A small optical encoder rides on a motor shaft, and this part carries its bearings, light and board. Heights are from the shaft's shoulder. Two flanged bearings, 15 × 21 × 4 mm with flanges 23 × 0.8 mm, seat their flanges at 1.5 and 10.3 mm, facing outward. The glass code disc, 42 mm across, has its underside at 13.4 mm. A glass grating, 7 × 11 × 1 mm, must lie 0.4 mm beneath it, centred 17.5 mm above the axis. Under that go a 9 mm lens, 3.2 mm thick with 7.5 mm focal length, and an LED in a 4.7 mm can. The LED's two leads rise to the board in sleeves 1.5 mm across, 25.4 mm above the axis and 1.25 mm to either side. A 56.9 mm circuit board lies at 18.7 mm, held by M2.5 screws, and must fit one way only. An anti-rotation spring is screwed on at height 0 by two M2.5, 24 mm either side of the axis. The spring's outer ends are then fixed to the motor by two M3 screws, 33 mm above and below the axis, whose 5.6 mm heads must pass this part from behind: keep within 60.4 mm diameter. Annual quantity: 10,000.

The 0.4 mm gap governs this part. The deck under the grating is at 12 mm, so 12 + 1 + 0.4 gives the disc's 13.4 mm. Deck, both bearing bores and the board's seat are turned in one chucking, so no reclamping error enters the gap.

The rest is a shape with legs, posts and a lamp tube. At 10,000 a year that suits a die-casting in A380, with 0.5 mm left on the turned faces.

The cup is 60 mm across, and its rim centres the board in a 57 mm recess. Three posts on a 51 mm circle stand at 60°, 180° and 290°; the uneven spacing allows one board position. A 12.5 mm tube below the deck holds the LED at 2.5 mm and the lens at 8.5 mm in stepped bores on one axis. Two 7 mm legs reach down to height 0 for the spring, each tied to the bearing boss by a rib.

The part in build123d (millimetres):

```python
"""Encoder base."""

from functools import cache
from math import cos, radians, sin, tan
from build123d import *

STOCK = 0.5  # left on castings for machining
DRAFT_IN = 2
PILOT_FIT = 0.1
PITCH = {2.5: 0.45, 3: 0.5, 4: 0.7, 5: 0.8, 8: 1.25}
RIB_T = 4
LEG_PCD = 48
LEG_D = 7
LEG_THREAD = 6.5
ENCODER_BEARING = (15, 21, 4)
BOND = 0.02
FRONT_SEAT_Z, REAR_SEAT_Z, BEARING_BOSS_D, FLANGE_ROOM = 1.5, 10.3, 27, 23.6
MOUNT_D, MOUNT_BORE, FLOOR_Z, DECK_D, DECK_Z, BOARD_Z, RIM_H = 60, 55, 9.5, 44, 12, 18.7, 1.2
POST_PCD, POST_D, POST_ANGLES, POST_THREAD = 51, 6, (60, 180, 290), 5.2  # uneven, so that the board fits one way only
TRACK_R = 17.5
TRACK_ANGLE = 90
LAMP_Z = 2.5
LAMP_CAN = (4.7, 2.7)
LAMP_TUBE_D = 12.5
LENS_Z = 8.5
LENS = (9, 1, 3.2)
LAMP_BORES = [(LAMP_CAN[0] + PILOT_FIT, LAMP_Z), (LENS[0] - 1, LAMP_Z + LAMP_CAN[1]), (LENS[0] + PILOT_FIT, LENS_Z)]  # diameter and floor of each
LAMP_PAD_R, LAMP_LEAD_U, LAMP_BUSH = 25.4, 1.25, (0.7, 1.5, 5)
BOARD_D = 57 - PILOT_FIT


def lean(depth, angle):
    """How far a drafted wall leans over its depth."""
    return depth * tan(radians(angle))


def polar(diameter, count, start=0.0):
    """Points on a bolt circle."""
    return [(diameter / 2 * cos(radians(start + 360 * k / count)), diameter / 2 * sin(radians(start + 360 * k / count))) for k in range(count)]


def outline(points, plane=Plane.XY):
    """A polygon; a third figure rounds that corner."""
    with BuildSketch(plane) as sketch:
        Polygon(*[p[:2] for p in points], align=None)
        for p in points:
            if len(p) > 2:
                fillet(sketch.vertices().sort_by_distance((p[0], p[1], 0))[0], p[2])
    return sketch.sketch


def section(points):
    """A half section of (radius, height), to be revolved."""
    return outline(points, Plane.XZ)


def pad(width, height, z, at=(0, 0), angle=0.0, corner=0.0):
    """A rectangle at height z, moved and then turned about the axis."""
    with BuildSketch(Plane.XY.offset(z).rotated((0, 0, angle))) as sketch:
        with Locations(at):
            RectangleRounded(width, height, corner) if corner else Rectangle(width, height)
    return sketch.sketch


def cone(diameter, z0, z1, angle):
    """The half section of a boss or core pin that has its diameter at z0 and narrows toward z1."""
    return section([(0, z0), (diameter / 2, z0), (diameter / 2 - lean(abs(z1 - z0), angle), z1), (0, z1)])


def drill_depth(size, thread):
    """Full-diameter depth of the tap drill under a blind thread."""
    return thread + 2 * PITCH[size]


@cache
def tapped_hole(size, thread):
    """A blind thread with its tap drill, down from z = 0."""
    core, deep = (size - PITCH[size]) / 2, drill_depth(size, thread)
    with BuildPart() as hole:
        revolve(section([(0, 0), (size / 2, 0), (size / 2, -thread), (core, -thread), (core, -deep), (0, -deep - core / tan(radians(59)))]))
    return hole.part


@cache
def peg(diameter, length, angle):
    """A drafted boss or core pin on z = 0; a negative length hangs down."""
    with BuildPart() as boss:
        revolve(cone(diameter, 0, length, angle))
    return boss.part


def place(points, z, flip=False):
    return [Location((x, y, z), (180 * flip, 0, 0)) for x, y in points]


LEGS = polar(LEG_PCD, 2)
POSTS = [polar(POST_PCD, 1, angle)[0] for angle in POST_ANGLES]


def turned(point, angle):
    c, s = cos(radians(angle)), sin(radians(angle))
    return (point[0] * c - point[1] * s, point[0] * s + point[1] * c, *point[2:])


RIM_Z, BEARING_BORE, BOARD_PILOT_D = BOARD_Z + RIM_H, ENCODER_BEARING[1] + BOND, BOARD_D + PILOT_FIT
LAMP_SPOT = turned((TRACK_R, 0), TRACK_ANGLE)
LAMP_LEADS = [(side * LAMP_LEAD_U, LAMP_PAD_R) for side in (-1, 1)]
BOARD_SEAT = [(BOARD_PILOT_D / 2 + 0.3, RIM_Z), (BOARD_PILOT_D / 2, RIM_Z - 0.3), (BOARD_PILOT_D / 2, BOARD_Z), (DECK_D / 2, BOARD_Z)]
DECK = [(DECK_D / 2, DECK_Z), (FLANGE_ROOM / 2, DECK_Z)]
BEARING_SEAT = [(FLANGE_ROOM / 2, REAR_SEAT_Z), (BEARING_BORE / 2 + 0.3, REAR_SEAT_Z), (BEARING_BORE / 2, REAR_SEAT_Z - 0.3), (BEARING_BORE / 2, FRONT_SEAT_Z)]


@cache
def encoder_base_casting():
    floor, top, foot = DECK_Z + STOCK, RIM_Z + STOCK, FRONT_SEAT_Z - STOCK
    outside, inside, boss, bore = MOUNT_D / 2, MOUNT_BORE / 2, BEARING_BOSS_D / 2, BEARING_BORE / 2
    with BuildPart() as casting:
        revolve(section([(bore - 0.7, foot), (boss, foot), (boss + 0.3, FLOOR_Z, 1), (outside, FLOOR_Z), (outside - 0.2, top), (inside + 0.3, top), (inside, floor, 1), (bore - 0.3, floor)]))
        with Locations(place(POSTS, floor)):
            add(peg(POST_D + 0.4, BOARD_Z + STOCK - floor, DRAFT_IN))
        with Locations(place(LEGS, FLOOR_Z)):
            add(peg(LEG_D + 0.7, -STOCK - FLOOR_Z, DRAFT_IN))
        for angle in (0, 180):
            extrude(pad(LEG_PCD / 2 - boss + 1.5, RIB_T - 1, FLOOR_Z, ((LEG_PCD / 2 + boss - 1.5) / 2, 0), angle), LAMP_Z - FLOOR_Z, taper=3)
        with Locations((*LAMP_SPOT, FLOOR_Z)):
            add(peg(LAMP_TUBE_D, LAMP_Z - FLOOR_Z, DRAFT_IN))
        with Locations((*LAMP_SPOT, floor)):
            add(peg(LAMP_BORES[1][0] - STOCK, LAMP_BORES[1][1] + STOCK - floor, DRAFT_IN), mode=Mode.SUBTRACT)
    return casting.part


far = MOUNT_D
with BuildPart() as base:
    add(encoder_base_casting())
    revolve(section([(0, far), (far, far), (far, RIM_Z), *BOARD_SEAT, *DECK, *BEARING_SEAT, (0, FRONT_SEAT_Z)]), mode=Mode.SUBTRACT)
    revolve(section([(0, -far), (far, -far), (far, 0), (BEARING_BOSS_D / 2 + 1, 0), (BEARING_BOSS_D / 2 + 1, FRONT_SEAT_Z), (BEARING_BORE / 2 + 0.3, FRONT_SEAT_Z),
                     (BEARING_BORE / 2, FRONT_SEAT_Z + 0.3), (0, FRONT_SEAT_Z + 0.3)]), mode=Mode.SUBTRACT)
    for diameter, floor in LAMP_BORES:
        with Locations((*LAMP_SPOT, DECK_Z)):
            Hole(diameter / 2, DECK_Z - floor)
    with Locations(LAMP_LEADS):
        Hole(LAMP_BUSH[1] / 2)
    with Locations(place(POSTS, BOARD_Z)):
        add(tapped_hole(2.5, POST_THREAD), mode=Mode.SUBTRACT)
    with Locations(place(LEGS, 0, flip=True)):
        add(tapped_hole(2.5, LEG_THREAD), mode=Mode.SUBTRACT)

result = base.part
```
